One rod per trolley, 3,000 a year, to carry the motion of a key at the front left to a lock bar at the back.

Datum: the rod's turning axis, which runs front to back, and the front bearing's plane. "Left" is the side of both lock and bar.
- Bearings: 6.4 mm holes in 1.2 mm plates, at 0 and 341 mm back. They must also keep the rod from wandering endways.
- Link: 2 mm thick with a 6.6 mm eye, 122.6 mm left and 11 mm in front. It moves 18 mm down from the axis's height to lock. A wall stands 134 mm left. The way to the link leads through an upright slot in a 1 mm sheet, 94 mm left; the slot is 7.5 mm wide before painting, centred 11 mm in front, and runs from 7 mm above the axis's height to 15 mm below, where it opens into a window 33 mm wide.
- Bar: a 6.6 mm high fork, 74 to 84 mm left, in a web 381 to 383 mm back; back wall at 399 mm. It must move at least 11 mm.
- A drawer left ajar can stop the bar 7 mm short; the key must still finish its turn without damage.
- Indoor, slightly damp.

A lever, a shaft and a crank can be a single bent wire, which needs no welds or keys. I choose 6 mm S235, bent on a CNC machine at three square corners in one plane and then zinc plated.

The lever is 130 mm long, so it passes the link by 6 mm and clears the wall by 4 mm. The crank is 80 mm. An 18 mm drop at the link turns the rod 8.35°, and the bar moves 80 × sin 8.35° = 11.6 mm. The rear end runs 6 mm beyond the bar's web.

The corners have a 9 mm radius and begin 1.4 mm outside the bearing plates, so they keep the rod from wandering. The slot, with about 0.7 mm each side of the lever, stops it sooner.

If the bar stops 7 mm short, the long shaft twists like a spring. That takes about 27 N at the crank, or 2.2 Nm, and bends the rod to about 103 MPa, well under 235 MPa. A thicker rod would make the key much stiffer.

The model, in FreeCAD:

```python
"""Lock rod. The link moves its lever at the front; its crank at the back moves the bar.

The origin lies on the turning axis, 174 mm behind the front bearing's plane; -X is left and +Y is back.
"""

import math

import FreeCAD as App
import Part
from FreeCAD import Vector

LOCK_Y = -194
LEVER_OFFSET = 9
ROD_D = 6
ROD_R = 9
LEVER = 130
CRANK = 80
CRANK_Y = 178
CRANK_END = 37
LEVER_Y = LOCK_Y + LEVER_OFFSET

# Distance in X and Y from a bend's sharp corner to the middle of its arc
BEND_MID = ROD_R * (1 - math.sqrt(0.5))

start = Vector(-LEVER, LEVER_Y, 0)
lever_bend_start = Vector(-ROD_R, LEVER_Y, 0)
lever_bend_mid = Vector(-BEND_MID, LEVER_Y + BEND_MID, 0)
lever_bend_end = Vector(0, LEVER_Y + ROD_R, 0)
crank_bend_start = Vector(0, CRANK_Y - ROD_R, 0)
crank_bend_mid = Vector(-BEND_MID, CRANK_Y - BEND_MID, 0)
crank_bend_end = Vector(-ROD_R, CRANK_Y, 0)
end_bend_start = Vector(-CRANK + ROD_R, CRANK_Y, 0)
end_bend_mid = Vector(-CRANK + BEND_MID, CRANK_Y + BEND_MID, 0)
end_bend_end = Vector(-CRANK, CRANK_Y + ROD_R, 0)
end = Vector(-CRANK, CRANK_Y + CRANK_END, 0)

rod_path = Part.Wire([
    Part.LineSegment(start, lever_bend_start).toShape(),
    Part.Arc(lever_bend_start, lever_bend_mid, lever_bend_end).toShape(),
    Part.LineSegment(lever_bend_end, crank_bend_start).toShape(),
    Part.Arc(crank_bend_start, crank_bend_mid, crank_bend_end).toShape(),
    Part.LineSegment(crank_bend_end, end_bend_start).toShape(),
    Part.Arc(end_bend_start, end_bend_mid, end_bend_end).toShape(),
    Part.LineSegment(end_bend_end, end).toShape(),
])

profile = Part.Wire([Part.Circle(start, Vector(1, 0, 0), ROD_D / 2).toShape()])
rod = rod_path.makePipeShell([profile], True, False)

result = rod
Part.show(result)
```
